- Upright member at the hinge edge of a bonded, hollow door leaf, 710 x 2,000 x 50 mm, with 1.0 mm steel skins.
- Space between the skins: 48 mm thick, 1,998 mm high. The skins are glued to it.
- Top and bottom rails of the same depth join its ends at right angles.
- Three hinges sit on the edge, centred in the thickness, at 244, 1,379 and 1,809 mm above the leaf's lower edge. Each has three M5 screws 22 mm apart, which go into tapped plates 36 x 80 x 5 mm inside the member.
- Leaf weight 40 kg, its centre 358 mm from the hinge axis: about 90 N of pull at the top hinge. A pull on the locked door puts up to 350 N on a hinge, at right angles to the leaf.
- Must suit left and right leaves.
- 800 a year.

The tapped hinge plates must go inside, so the stile is an open channel and not a tube. Its web faces the hinge edge, and two 45 mm legs give the skins a broad gluing face.

It is 47.7 mm thick, which leaves 0.3 mm in the 48 mm space for coating and adhesive. The length is 1,993.6 mm; with the 1.2 mm webs of the two rails across its ends, the frame is 1,996 mm high. The legs are mitred to meet those of the rails, while the web runs on to the corner for a weld.

Nine 5.5 mm holes pass the hinge screws. They lie on the middle plane, so the same piece turns over for the other hand.

These hinge loads are small, and 1.2 mm DC01 is enough with the plates spreading them. The stile is laser-cut and folded.

The model, in CadQuery:

```python
"""Hinge stile, along x with its upper end at +x.

Its middle, x = 0, lies 1,000.7 mm above the leaf's lower edge.
HINGE_YS and LEAF_FOOT count from the floor, 14 mm below that edge.
"""

import cadquery as cq

SHEET = 1.0
BEND = 3  # inside radius
CLEAR = {3: 3.4, 4: 4.5, 5: 5.5, 6: 6.6, 8: 9, 10: 12}  # clearance holes


def row(pitch, count, middle=0):
    return [middle + pitch * (k - (count - 1) / 2) for k in range(count)]


def grown(size, by):
    return size[0] + 2 * by, size[1] + 2 * by


LEAF, LEAF_T, LEAF_FOOT = (710, 2000), 50, 14
LEAF_Y = LEAF_FOOT + LEAF[1] / 2
LEAF_TOP = LEAF_FOOT + LEAF[1]
LEAF_FRAME, CORE_T, STILE, STILE_T = grown(LEAF, -2), LEAF_T - 2 * SHEET, 45, 1.2
BOND_LINE = 0.3  # for two coats and the adhesive at the hinge edge and the top; the other edges have 1.7
FRAME_T = CORE_T - BOND_LINE  # the press closes the skins on it, as their folds don't meet
FRAME_Y = LEAF_TOP - SHEET - BOND_LINE - LEAF_FRAME[1] / 2
HINGE_YS = (225, 1360, 1790)
KNUCKLE = 65
BUSH_FLANGE = 1
KNUCKLE_Y = (KNUCKLE + BUSH_FLANGE) / 2
FLAP_SCREWS = row(22, 3)
LEAF_SCREW_YS = [y + KNUCKLE_Y + up - LEAF_Y for y in HINGE_YS for up in FLAP_SCREWS]  # from the leaf's middle


def edge_channel(length):
    """A channel along x with its web on y = 0 and its legs mitred."""
    bend = BEND + STILE_T
    straight = length - 2 * bend
    inside = (
        cq.Workplane("XY", origin=(0, STILE_T, 0))
        .box(straight, STILE, FRAME_T - 2 * STILE_T, centered=(True, False, True))
        .edges("|X and <Y")
        .fillet(BEND)
    )
    mitre = (
        cq.Workplane("XY")
        .polyline([(length / 2 - bend, bend), (length / 2 - bend, STILE), (length / 2 - STILE, STILE)])
        .close()
        .extrude(FRAME_T, both=True)
    )
    # the webs meet for a corner weld
    web = cq.Workplane("XY").box(
        length - 2 * STILE_T, STILE_T, FRAME_T - 2 * bend - 1, centered=(True, False, True)
    )
    return (
        cq.Workplane("XY")
        .box(straight, STILE, FRAME_T, centered=(True, False, True))
        .edges("|X and <Y")
        .fillet(bend)
        .cut(inside)
        .cut(mitre)
        .cut(mitre.mirror("YZ"))
        .union(web)
    )


screw_holes = (
    cq.Workplane("XZ")
    .pushPoints([(y + LEAF_Y - FRAME_Y, 0) for y in LEAF_SCREW_YS])
    .circle(CLEAR[5] / 2)
    .extrude(5, both=True)
)

result = edge_channel(LEAF_FRAME[1]).cut(screw_holes)
```
